A bundle of hoses and cables, 36 mm thick, hangs in a free loop from the moving head of a large printer, and this part guides its first bend so that the loop stays clear of the print. It screws to the rear of an upright aluminium plate with two M4 threads, one 14 mm above the other. From the lower thread, the bend begins 50 mm to the right, 58 mm behind the plate and 16 mm up. There the bundle comes down along a plane that leans back 32 degrees from upright, and in that plane it turns through 100 degrees to the right at a radius of 85 mm. It must be held at both ends of the bend, and replaceable. The head moves at 200 mm/s for days on end. Forty are needed a year.

The bundle needs a support that follows its curve, and a flat curved arm in the bend's own plane gives that. I laser-cut the whole part from 2 mm S235, bend it twice and coat it.

The foot lies on the plate with both M4 holes. The first bend carries the sheet to the rear, and the second tips it into the leaning plane. There the arm follows the 85 mm radius over the full 100 degrees, so the last tie sends the bundle off slightly upward.

The arm is 30 mm wide, a little less than the bundle, and its middle lies 19 mm from the bundle's: half of 36 mm plus half the sheet. The bundle therefore lies against its rear side without a kink.

At each end of the bend, two 7 mm holes 15 mm apart take a cable tie, which can be cut when a hose is changed.

The part in build123d (millimetres):

```python
"""Head hanger. The origin is the tip of the printer's nozzle, with x to the right as seen from the front, y to the rear and z up; the lower M4 thread opens on the plate's rear face at (80, -45, 222)."""

from build123d import *

X, Y, Z = Vector(1, 0, 0), Vector(0, 1, 0), Vector(0, 0, 1)
SIDES = (-1, 1)  # left, right
CLEAR = {3: 3.4, 4: 4.5, 5: 5.5, 6: 6.6, 8: 9}
HEAD_BACK = -45
UMBILICAL_D = 36
HANGER_T = 2
HANGER_W = 30
UMBILICAL_AT, UMBILICAL_BEND, UMBILICAL_SWEEP, UMBILICAL_LEAN = Vector(130, 13, 238), 85, 100, 32  # its bend at the head, from the nozzle's tip; it aims the loop upward, clear of the print
HEAD_HANGER_SCREWS, HEAD_HANGER_TOP = ((80, 222), (80, 236)), 35  # the top: up the slope from that start
TIE_HOLE = 7
TIE_BRIDGE = 15
LOW = (Align.CENTER, Align.CENTER, Align.MIN)
CUT = Mode.SUBTRACT


def at(point, way=Z, x=None):
    """The place at a point whose z points along way."""
    return Plane(origin=point, x_dir=x, z_dir=way).location


def about(size, middle=0):
    return middle - size / 2, middle + size / 2


def boss(points, way, d, length, mode=Mode.ADD):
    with Locations(*[at(p, way) for p in points]):
        Cylinder(d / 2, length, align=LOW, mode=mode)


def drill(points, way, d, depth):
    boss(points, way, d, depth, CUT)


def outline(points, radius=0):
    """A flat face through the points, its corners rounded."""
    area = sum(a[0] * b[1] - a[1] * b[0] for a, b in zip(points, [*points[1:], points[0]]))
    face = Face(Wire.make_polygon([Vector(*p) for p in (points if area > 0 else points[::-1])]))
    return face.fillet_2d(radius, face.vertices()) if radius else face


def oblong(xs, ys, radius=0):
    return outline([(xs[0], ys[0]), (xs[1], ys[0]), (xs[1], ys[1]), (xs[0], ys[1])], radius)


def rounded(face, corners):
    """The face with a radius at each of the corners (x, y, radius)."""
    for x, y, radius in corners:
        face = face.fillet_2d(radius, [face.vertices().sort_by_distance((x, y, 0))[0]])
    return face


def prism(face, plane, span, mode=Mode.ADD):
    """A face drawn on a plane, extruded between two distances from it."""
    extrude(plane.offset(span[0]) * face, amount=span[1] - span[0], dir=plane.z_dir, mode=mode)


def folded(points, t, radius=None):
    """The section of a sheet along a middle line; the inside radius of its bends is one thickness, unless given."""
    line, radius = [Vector(*p) for p in points], radius or t
    normals = [Z.cross(b - a).normalized() for a, b in zip(line, line[1:])]
    pairs = list(zip([normals[0], *normals], [*normals, normals[-1]]))
    edge = {s: [p + (m + n) * (s * t / 2 / (1 + m.dot(n))) for p, (m, n) in zip(line, pairs)] for s in SIDES}
    bends = [(p.X, p.Y, radius if s * m.cross(n).Z > 0 else radius + t) for s in SIDES for p, (m, n) in zip(edge[s][1:-1], pairs[1:-1])]
    return rounded(outline([(p.X, p.Y) for p in edge[-1] + edge[1][::-1]]), bends)


HANGER_ARM = Plane(UMBILICAL_AT, X, (-Y).rotate(Axis.X, -UMBILICAL_LEAN))  # the plane of the umbilical's bend; it leans to the rear
HANGER_TIES = [Plane(HANGER_ARM.location * Location((UMBILICAL_BEND, 0, 0), angle) * Pos(-UMBILICAL_BEND, 0, 0)) for angle in (0, UMBILICAL_SWEEP)]  # x across the bundle

foot, (x, low), sheet = HEAD_BACK + HANGER_T / 2, HEAD_HANGER_SCREWS[0], (UMBILICAL_D + HANGER_T) / 2
knee, top = (HANGER_ARM.from_local_coords((0, up, sheet)) for up in (0, HEAD_HANGER_TOP))
with BuildPart() as hanger:
    prism(folded([(foot, low - 9), (foot, knee.Z), (knee.Y, knee.Z), (top.Y, top.Z)], HANGER_T), Plane.YZ, about(HANGER_W, x))
    with BuildSketch(HANGER_ARM.offset(sheet)):
        with BuildLine() as middle:
            CenterArc((UMBILICAL_BEND, 0), UMBILICAL_BEND, 180, UMBILICAL_SWEEP)
        SlotArc(middle.edge(), HANGER_W)
        add(oblong(about(HANGER_W), (0, HEAD_HANGER_TOP)))
        add(oblong((x - UMBILICAL_AT.X, 0), (HEAD_HANGER_TOP - HANGER_W, HEAD_HANGER_TOP)))
    extrude(amount=HANGER_T / 2, both=True)
    drill([(a, HEAD_BACK, b) for a, b in HEAD_HANGER_SCREWS], Y, CLEAR[4], HANGER_T)
    drill([seat.from_local_coords((across, 0, UMBILICAL_D / 2)) for seat in HANGER_TIES for across in about(TIE_BRIDGE)], HANGER_ARM.z_dir, TIE_HOLE, HANGER_T)

result = hanger.part
```
